In a spray robot's wrist, a toothed belt 9 mm wide with HTD 5M teeth turns the input of a small reducer. Design the pulley on that input. The ratio is 1:1, and the motor's pulley, 150 mm away, will be matched and aligned to yours.

The input ends in a flat face of Ø26 with six M3 threads on a Ø18 circle. This face stands 4 mm proud of the reducer's case, which is Ø60 and does not turn. A cover lies 16.5 mm beyond the face. A thin flange plate and the screw heads, 2.7 mm together, go on the outer end and keep the belt in there, so you guard only the side towards the case. Keep within R38.

The motor gives 0.64 N m at 3,000 rpm. 200 a year.

I choose 24 teeth: a pitch radius of 19.1 mm, so the belt pulls with only 0.64 / 0.0191 = 34 N. The groove bottoms lie at R16.3, which leaves 5.6 mm of metal outside the screw holes.

A recess of Ø26, 3 mm deep, centres the pulley on the input. The back then clears the fixed case by 1 mm. Six Ø3.4 holes run through to the M3 threads, so the screws clamp it axially and no key is needed.

The belt face is 11.5 mm wide for the 9 mm belt. A lip of Ø43, 3.5 mm thick, stands on the case side only. The other end stays open, so an endless belt slips on before the flange plate closes it. In all the pulley is 15 mm long and ends 12 mm beyond the input's face, which leaves room for plate and screw heads.

It is turned from aluminium 6061-T6 and grooved on the mill.

The part in build123d (millimetres):

```python
"""J5 pulley. Its back, towards the reducer's case, lies on z = 0; the input's face meets it at z = 3, and +z points to the cover."""

import math
from dataclasses import dataclass
from build123d import *

LEAD = 0.6  # lead-in chamfer
NOTCH_W = 4
METRIC = {3: (0.5, 5.5, 2.5, 3.4), 4: (0.7, 7, 3, 4.5), 5: (0.8, 8.5, 4, 5.5), 6: (1, 10, 5, 6.6),
          8: (1.25, 13, 6, 9), 10: (1.5, 16, 8, 11), 12: (1.75, 18, 10, 13.5)}
BELT_PITCH = 5
BELT_LAND = 0.57
PULLEY_FACE = 11.5
PULLEY_LIP = 3
PULLEY_LIP_T = 3.5
PULLEY_SINK = 3
GROOVE_W = 3
GROOVE_DEPTH = 2.2
J5_TEETH = 24


@dataclass(frozen=True)
class Servo:
    """A bought AC servo. Its flange lies on z = 0, the shaft points to +z and the sockets to +x."""
    name: str
    frame: float
    corner: float  # diameter over the corners
    flange_t: float
    pilot: tuple  # diameter, height
    pcd: float
    m: int
    lengths: tuple  # stator with flange, brake, encoder
    encoder_r: float
    shaft: tuple  # diameter, length
    key: tuple  # width, height, length, start
    grams: int
    plug: str  # size of the power plug
    outlets: tuple  # the way that the power and the encoder plug point, in degrees from the rear
    encoder_turn: float = 0


@dataclass(frozen=True)
class Reducer:
    """A bought reducer with its own output bearing. The rear of its flange lies on z = 0, the output looks to +z."""
    name: str
    ratio: float
    flange: tuple  # diameter, thickness
    bolts: tuple  # circle, count, thread
    front: tuple  # diameter, z
    rear: tuple
    output: tuple
    output_bolts: tuple
    shaft: tuple  # the input shaft's diameter, z of its end
    bore: float
    grams: tuple  # case, output, input
    input_bolts: tuple = ()  # of a flanged input
    motor: Servo = None  # of a keyed input
    rear_bolts: tuple = ()  # circle, thread, angles
    rear_seat: tuple = ()  # diameter, depth
    output_seat: tuple = ()
    spigot: tuple = ()  # diameter, height; it centres the link where the output itself is too large for the boring head
    dowel: tuple = ()  # diameter, distance from the axis
    grease_r: float = 0


SEALED = "sealed, PTFE lip at the output"  # thinner swells rubber lips
J5_REDUCER = Reducer(f"strain wave reducer, flat unit 17, 80 to 1, 22 N m, {SEALED}", 80, (80, 7), (72, 8, 3), (64, 20), (60, -7),
                     (54, 24.5), (36, 6, 4), (26, -11), 0, (350, 195, 75), input_bolts=(18, 6, 3))
Z = Vector(0, 0, 1)


def lift(z):
    return Pos(0, 0, z)


def xyz(vector):
    return [round(v, 4) + 0 for v in vector]


def polar(r, angle, centre=(0, 0)):
    return centre[0] + r * math.cos(math.radians(angle)), centre[1] + r * math.sin(math.radians(angle))


def ring(pcd, count, first=None):
    """A bolt circle; by default it straddles the x axis."""
    return [polar(pcd / 2, (180 / count if first is None else first) + 360 * k / count) for k in range(count)]


@dataclass(frozen=True)
class Holes:
    """Like holes at spots of a frame, going down its z axis. kind: drill, tap, ream, spot (a flat seat for a screw's head) or seat (a milled bore)."""
    kind: str
    at: Location
    spots: list
    d: float
    depth: float
    through: bool = False
    above: float = 0  # metal that is cleared over the face
    fine: float = 0  # pitch of a fine thread
    pilot: float = 0  # depth of a tap drill that goes on as a passage

    @property
    def pitch(self):
        return self.fine or METRIC[self.d][0]

    @property
    def pilot_depth(self):
        """Of a blind thread's tap drill."""
        return self.pilot or self.depth + 3 * self.pitch

    def places(self, height=0):
        return [self.at * Pos(x, y, height) for x, y in self.spots]

    def clearance(self, thickness):
        """The holes that these screws pass in a piece that lies on z = 0."""
        return Holes("drill", lift(thickness), self.spots, METRIC[self.d][3], thickness, True)

    def seats(self, z, d, above):
        """The seats of these screws' heads at z, in a piece that lies on z = 0."""
        return Holes("spot", lift(z + above), self.spots, d, above)

    def threads(self):
        return [{"male": False, "d": self.d, "pitch": self.pitch, "from": xyz(p.position), "to": xyz((p * lift(-self.depth)).position)} for p in self.places()]


def bolt_holes(at, bolts, depth):
    return Holes("drill", at, ring(*bolts[:2]), METRIC[bolts[2]][3], depth, True)


def turned(profile):
    """A solid of revolution about z from (r, z) corners. A third number breaks that corner."""
    with BuildPart() as body:
        with BuildSketch(Plane.XZ):
            Polygon(*broken(profile), align=None)
        revolve(axis=Axis.Z)
    return body.part


def broken(profile):
    corners = []
    for k, (r, z, *edge) in enumerate(profile):
        for other in (profile[k - 1], profile[(k + 1) % len(profile)]) if edge else ():
            share = edge[0] / math.dist((r, z), other[:2])
            corners.append((r + (other[0] - r) * share, z + (other[1] - z) * share))
        corners += [] if edge else [(r, z)]
    return corners


def hole_profile(h):
    r, top, bottom = h.d / 2, h.above + 0.5, -h.depth - (0.5 if h.through else 0)
    if h.kind == "seat":
        return [(0, top), (r + LEAD, top), (r + LEAD, 0), (r, -LEAD), (r, bottom), (0, bottom)]
    if h.kind == "tap" and not h.through:
        core = r - h.pitch / 2
        return [(0, top), (r, top), (r, bottom), (core, bottom), (core, -h.pilot_depth), (0, -h.pilot_depth)]
    if h.kind == "ream" and not h.through:
        return [(0, top), (r, top), (r, bottom), (r - 0.1, bottom), (r - 0.1, bottom - 1), (0, bottom - 1)]
    return [(0, top), (r, top), (r, bottom), (0, bottom)]


def cut_holes(*sets):
    for h in sets:
        cutter = turned(hole_profile(h))
        with Locations(*h.places()):
            add(cutter, mode=Mode.SUBTRACT)


def cut_notches(*notches):
    for n in notches:
        length = n.rim - n.r + NOTCH_W
        add(prism(n.at * Pos(n.r + length / 2, 0, -n.depth), slot(length, NOTCH_W), n.depth + 1), mode=Mode.SUBTRACT)


def prism(at, outline, height, taper=0):
    """An outline drawn on a frame and raised along its z axis."""
    with BuildPart() as body:
        extrude(outline, height, dir=Z, taper=taper)
    return body.part.moved(at)


def slot(length, width):
    with BuildSketch() as outline:
        SlotOverall(length, width)
    return outline.sketch


def drilled(profile, holes=(), cuts=(), notches=()):
    with BuildPart() as piece:
        add(turned(profile))
        for cut in cuts:
            add(cut, mode=Mode.SUBTRACT)
        cut_holes(*holes)
        cut_notches(*notches)
    return piece.part


def pitch_r(teeth):
    return teeth * BELT_PITCH / (2 * math.pi)


def pulley_r(teeth):
    return round(pitch_r(teeth) - BELT_LAND, 2)


def pulley_rim(teeth, z):
    r = pulley_r(teeth)
    return [(r + PULLEY_LIP, z, 0.3), (r + PULLEY_LIP, z + PULLEY_LIP_T, 0.3), (r, z + PULLEY_LIP_T), (r, z + PULLEY_LIP_T + PULLEY_FACE, 0.4)]


def groove_r(teeth):
    """To the centre of a groove's round bottom."""
    return pulley_r(teeth) - GROOVE_DEPTH + GROOVE_W / 2


def belt_grooves(teeth, top):
    groove = prism(Pos(groove_r(teeth) + GROOVE_W / 2, 0, top - PULLEY_FACE), slot(2 * GROOVE_W, GROOVE_W), PULLEY_FACE + 1)
    return Compound([Rot(0, 0, (k + 0.5) * 360 / teeth) * groove for k in range(teeth)])


DRIVEN_PULLEY_L = PULLEY_LIP_T + PULLEY_FACE


def driven_pulley_profile(unit, teeth):
    bore, seat_r = (unit.bore or 10) / 2, unit.shaft[0] / 2
    return [(bore, PULLEY_SINK, 0.3), (seat_r, PULLEY_SINK), (seat_r, 0, 0.3), *pulley_rim(teeth, 0), (bore, DRIVEN_PULLEY_L, 0.3)]


def driven_pulley_holes(unit):
    return [bolt_holes(lift(DRIVEN_PULLEY_L), unit.input_bolts, DRIVEN_PULLEY_L - PULLEY_SINK)]


unit = J5_REDUCER
teeth = J5_TEETH

result = drilled(driven_pulley_profile(unit, teeth), driven_pulley_holes(unit), [belt_grooves(teeth, DRIVEN_PULLEY_L)])
```
